- Pivot at the foot of a lifting arm; the arm carries it and swings 31° about it.
- Datum: the arm's inner face; outward is through the arm.
- Outward: the arm is 7.94 mm thick with a reamed 12 mm hole, its edges broken 0.3 mm. A 20 mm cap lies on its outer face, with an M5 screw on the axis.
- Inward: a dry flanged bush, bore 15 mm and 9 mm long over its flange, begins 0.3 mm from the arm. The bore behind it ends 13.3 mm from the arm.
- Worst load: 6.8 kN across the pin, from the lift drive's peak.
- Slow swinging, no lubrication, indoor dust.
- 2400 a year.

The pin must be clamped in the arm and run in the bush, so it has two diameters. It is turned from 16 mm C45 bar and zinc-plated.

The journal is 14.96 mm, 0.04 mm under the bush, and 11 mm long. It passes the bush's end at 9.3 mm and stops 2.3 mm short of the bore's end.

The spigot is 11.98 mm and 7.4 mm long, about half a millimetre shorter than the arm is thick. The cap therefore presses the arm against the shoulder, not the spigot's end. About 42 mm² of shoulder bear on the arm outside the hole's broken edge.

An M5 thread runs right through. The bush's middle is 4.8 mm from the shoulder, so 6.8 kN bends the spigot with 33 N·m. On a 12 mm section with a 5 mm hole that makes about 200 MPa, which C45 carries.

The model, in OpenSCAD:

```openscad
// Foot pin.

$fn = 96;

LEAD_IN = 0.5;
RUNNING = 0.04;
SLIP = 0.02;
BIG_PIN = 15;
BIG_SPIGOT = 12;
SPIGOT_L = 7.4;
PIN_NOSE = [0.2, 0.8];
BUSH_L = 9;
BORE = 5;
eps = 0.01;

// Corners of a pin's end, from its axis to its journal; the shoulder lies on z = 0, and 40 mm2 or more of it bear the end screw.
function pin_end(journal, spigot, length) =
    let (r = (spigot - SLIP) / 2, out = (journal - RUNNING) / 2)
    [
        [0, length],
        [r - LEAD_IN, length],
        [r, length - LEAD_IN],
        [r, 0],
        [out - PIN_NOSE[0], 0],
        [out, -PIN_NOSE[1]]
    ];

// A pin whose journal runs down from z = 0 by length, bored through.
module pin(journal, spigot, spigot_l, length) {
    r = (journal - RUNNING) / 2;
    foot = [[r, LEAD_IN - length], [r - LEAD_IN, -length], [0, -length]];

    difference() {
        rotate_extrude()
            polygon(concat(pin_end(journal, spigot, spigot_l), foot));
        translate([0, 0, -length - eps])
            cylinder(h = length + spigot_l + 2 * eps, d = BORE);
    }
}

pin(journal = BIG_PIN, spigot = BIG_SPIGOT, spigot_l = SPIGOT_L, length = BUSH_L + 2);
```
